Cables and air hoses rise through the turning base of a robot, inside a steel tube. They twist up to 170° each way and rub as they do so. This part keeps them off the steel.

Measured from the top face of the tube's flange:

- The tube's bore is 102 mm and runs 240 mm down, where it ends in a steel edge. Below that there is free room.
- The flange is 142 mm across, with four M5 clearance holes on a 128 mm circle. The same screws may hold this part.
- Two bundles, 28 and 20 mm thick, pass side by side, and their plugs go through first. Keep at least 85 mm clear.
- The part must be replaceable from above, without opening the oil room around the tube.

Yearly need: 1,000.

Jackets that twist against a wall need a smooth, slippery surface that needs no grease. Acetal gives that, and it turns cleanly from tube stock. A mould for a 250 mm sleeve would hardly pay at 1,000 a year.

The outside is 101.4 mm, which leaves 0.3 mm all round in the 102 mm bore, so the sleeve drops in by hand. A 94 mm bore keeps the wall at 3.7 mm and gives the plugs more than the 85 mm asked.

The shank reaches 244 mm down, 4 mm past the end of the steel tube, so no cable touches that edge. Both mouths have a 2 mm chamfer. A 6 mm flange, 142 mm across, lies on the tube's own flange and shares its four screws through 5.5 mm holes. Lifting the sleeve out leaves the tube in its seat.

CAD program (FreeCAD, mm):

```python
"""Cable sleeve."""

import math

import FreeCAD as App
import Part
from FreeCAD import Vector

CLEAR = {4: 4.5, 5: 5.5, 6: 6.6, 8: 9, 10: 11, 12: 13.5, 16: 17.5, 20: 22, 24: 25}


def polar(r, angle, z=0):
    return Vector(r * math.cos(math.radians(angle)), r * math.sin(math.radians(angle)), z)


def ring(d, count, start=0, z=0):
    return [polar(d / 2, start + 360 * k / count, z) for k in range(count)]


def turned(points):
    """The profile (radius, height) revolved about the z axis."""
    corners = [Vector(r, 0, z) for r, z in points]
    face = Part.Face(Part.makePolygon(corners + corners[:1]))
    return face.revolve(Vector(0, 0, 0), Vector(0, 0, 1), 360)


SLEEVE_RING = (128, 4, 5)
CENTRE_BORE = 102
SLEEVE_FLANGE = 6

low, high = -244, SLEEVE_FLANGE
tube_r = (CENTRE_BORE - 0.6) / 2  # it lines the centre tube
flange_r = 142 / 2
bore_r = 94 / 2
edge = 0.6
bore_edge = 2

outside = [
    (tube_r - edge, low),
    (tube_r, low + edge),
    (tube_r, 0),
    (flange_r - edge, 0),
    (flange_r, edge),
    (flange_r, high - edge),
    (flange_r - edge, high),
]
bore = [
    (bore_r + bore_edge, low),
    (bore_r, low + bore_edge),
    (bore_r, high - bore_edge),
    (bore_r + bore_edge, high),
]
piece = turned(outside + bore[::-1])

# screws
d, count, screw = SLEEVE_RING
screws = [
    Part.makeCylinder(CLEAR[screw] / 2, SLEEVE_FLANGE + 2, p)
    for p in ring(d, count, 180 / count, z=-1)
]
piece = piece.cut(screws)

result = piece
Part.show(result)
```
